Design the seal between a screw-on water jar and its lid. It is opened and rinsed every day, by elderly hands, and must hold 0.2 bar of oxygen.

The jar's rim is flat, 63.2 mm inside and 66 mm outside. The lid has a flat face opposite, from 60 to 67.9 mm across, bounded on the outside by the lid's wall, whose thread further down stands in to 66.3 mm. The jar's thread has a 4 mm pitch, and nothing but the seal stops the jar as it is screwed up. The seal should stay in the lid when the jar comes off. We need 40,000 a year, and spares will be sold.

Both faces are flat, so a flat ring is enough, cut on a steel-rule die from silicone sheet. That needs no mould and makes cheap spares. Silicone stays soft through daily washing and is fit for breathing gas.

The ring is 67.8 mm outside, which centres it in the lid's recess. The lid's thread, at 66.3, keeps it from dropping out. The bore is 61 mm. It covers the jar's rim with about a millimetre to spare inside, yet stays within the lid's flat face.

The sheet is 1.5 mm thick and seals when squeezed to 1.2, or 20%. On a 4 mm pitch those 0.3 mm take less than a tenth of a turn after first contact, which weak hands can manage.

CAD program (FreeCAD, mm):

```python
"""Jar seal."""

import FreeCAD as App
import Part
from FreeCAD import Vector

JAR_SEAL = (67.8, 61, 1.5, 1.2)  # outside, bore, free and squeezed thickness

outside = Part.makeCylinder(JAR_SEAL[0] / 2, JAR_SEAL[2])
bore = Part.makeCylinder(JAR_SEAL[1] / 2, JAR_SEAL[2])
seal = outside.cut(bore)

result = seal
Part.show(result)
```
